- Job: tells a pump's controller which of nine ports its rotary valve stands at, and which one is home.
- Hub: 9.95 mm spigot and an 18 mm seat. M2 threads 7.2 mm from the axis, at 90° and 270°. A 2.5 mm pin stands 6.9 mm from the axis, at 140°.
- Positions to mark: 0°, 45° (home), 135°, 180°, 210°, 240°, 270°, 300° and 330°.
- Optical switch: slot 3 mm wide, reaching from 10 to 15 mm from the axis.
- Motion: 360°/s, either way, in steps of 0.36°.
- Indoors, inside the housing. 1,500 a year.

Nine marks at uneven angles suit a laser: they cost no more than even ones and need no tooling. The disc is 304 sheet, 0.5 mm thick, which leaves 1.25 mm on each side in the switch.

At 28 mm across, its edge stays 1 mm short of the slot's end. The marks are slots between 10.9 and 13.1 mm from the axis, inside the switch's reach, and a closed rim of at least 0.8 mm outside them keeps the edge stiff.

Eight slots are 1 mm wide, or 4.8°. That is about 13 motor steps, so the controller can find both edges and stop midway. The home slot is 3 mm wide and can't be taken for another.

Two screws alone would let the disc go on half a turn wrong. The 2.6 mm hole for the pin allows one position only.

The part in FreeCAD (millimetres):

```python
"""Port disc."""

import math
import FreeCAD as App
import Part
from FreeCAD import Vector

CLEARANCE = {2: 2.2, 2.5: 2.9, 3: 3.4}
DISC_D, DISC_T, DISC_BORE, DISC_TRACK = 28, 0.5, 10, (10.9, 13.1)
DISC_SCREWS = [(0, -7.2), (0, 7.2)]
DISC_PIN_AT, DISC_PIN_HOLE = (6.9, 140), 2.6  # radius and angle of the pin that lets the port disc on one way only
PORT_SLOT_W, HOME_SLOT_W = 1, 3
PORTS = (-45, 0, 30, 60, 90, 120, 150, 180, 225)


def polar(radius, angle):
    return radius * math.cos(math.radians(angle)), radius * math.sin(math.radians(angle))


DISC_PIN = polar(*DISC_PIN_AT)
PORT_DISC_SLOTS = [(-angle, HOME_SLOT_W if angle == PORTS[0] else PORT_SLOT_W) for angle in PORTS]


def hole(diameter, x, y):
    return Part.makeCylinder(diameter / 2, DISC_T + 2, Vector(x, y, -1))


def slotted_disc(slots):
    cuts = [hole(DISC_BORE, 0, 0)]
    cuts += [hole(CLEARANCE[2], x, y) for x, y in DISC_SCREWS]
    for angle, width in slots:
        slot = Part.makeBox(DISC_TRACK[1] - DISC_TRACK[0], width, DISC_T + 2, Vector(DISC_TRACK[0], -width / 2, -1))
        slot.rotate(Vector(0, 0, 0), Vector(0, 0, 1), angle)
        cuts.append(slot)
    return Part.makeCylinder(DISC_D / 2, DISC_T).cut(cuts)


disc = slotted_disc(PORT_DISC_SLOTS).cut(hole(DISC_PIN_HOLE, *DISC_PIN))

result = disc
Part.show(result)
```
